Design the driven hub of an insulating coupling between a stepper motor and a capacitor's tuning shaft.

Measure down from the shaft's end. The shaft is 6.33 mm across, with two flats at right angles, 2.825 mm from the axis and 10 mm long. A 13 mm collar on it starts at 16 mm. The hub's top face must be level with the shaft's end.

The driving piece is an 18 mm plastic rod above. Its tongue, 4.95 mm wide, reaches 4.8 mm below the shaft's end and runs right across the rod, apart from a 7 mm eye that clears the shaft. It must be free to slide sideways along its length, and it is plugged in from above.

There is 30 mm of width. The torque is 0.18 N m in both directions, with little play, in warm dry air. The yearly number is 1,000.

Plugging in shapes the top, gripping a short shaft shapes the rest. The hub is turned from 6061-T6 aluminium, 18 mm across to match the rod and 13 long, which leaves 3 mm above the collar.

An open slot 5 wide and 5 deep runs right across the top, so the tongue can slide and a cutter can pass straight through. Play is 0.05 at the sides and 0.2 at the floor. Chamfers of 1 mm at the mouth guide the tongue in.

The 6.35 bore goes right through, because the shaft stands up through the slot into the tongue's eye.

Two M3 set screws at right angles sit 8 mm below the top. That is 1.5 mm of metal below the slot's floor and still fully on the flats, which end at 10. From the flat to the hub's outside is 6.2 mm, so a 6 mm screw ends just below the surface.

CAD program (FreeCAD, mm):

```python
"""Shaft hub. Z runs up from its lower face; the shaft's end is level with the top, at z = 13."""

import FreeCAD as App
import Part
from FreeCAD import Vector

EDGE = 0.3  # broken edges
SHAFT_D = 6.35
HUB_D = 18
HUB_L = 13
SET_SCREW_Z = 5
TONGUE_W = 5
TONGUE_LEAD_IN = 1
TONGUE_H = 5

bore = SHAFT_D

hub = Part.makeCylinder(HUB_D / 2, HUB_L)
hub = hub.makeChamfer(EDGE, [e for e in hub.Edges if isinstance(e.Curve, Part.Circle)])
hub = hub.cut(Part.makeCylinder(bore / 2, HUB_L + 2, Vector(0, 0, -1)))

w = TONGUE_W / 2
points = [
    Vector(-HUB_D, y, z)
    for y, z in (
        (-w, HUB_L - TONGUE_H),
        (w, HUB_L - TONGUE_H),
        (w, HUB_L - TONGUE_LEAD_IN),
        (w + TONGUE_LEAD_IN, HUB_L),
        (w + TONGUE_LEAD_IN, HUB_L + TONGUE_H),
        (-w - TONGUE_LEAD_IN, HUB_L + TONGUE_H),
        (-w - TONGUE_LEAD_IN, HUB_L),
        (-w, HUB_L - TONGUE_LEAD_IN),
    )
]
slot = Part.Face(Part.makePolygon(points + points[:1])).extrude(Vector(2 * HUB_D, 0, 0))
hub = hub.cut(slot)

for direction in (Vector(1, 0, 0), Vector(0, 1, 0)):
    hub = hub.cut(Part.makeCylinder(3 / 2, HUB_D, Vector(0, 0, SET_SCREW_Z), direction))

result = hub.removeSplitter()
Part.show(result)
```
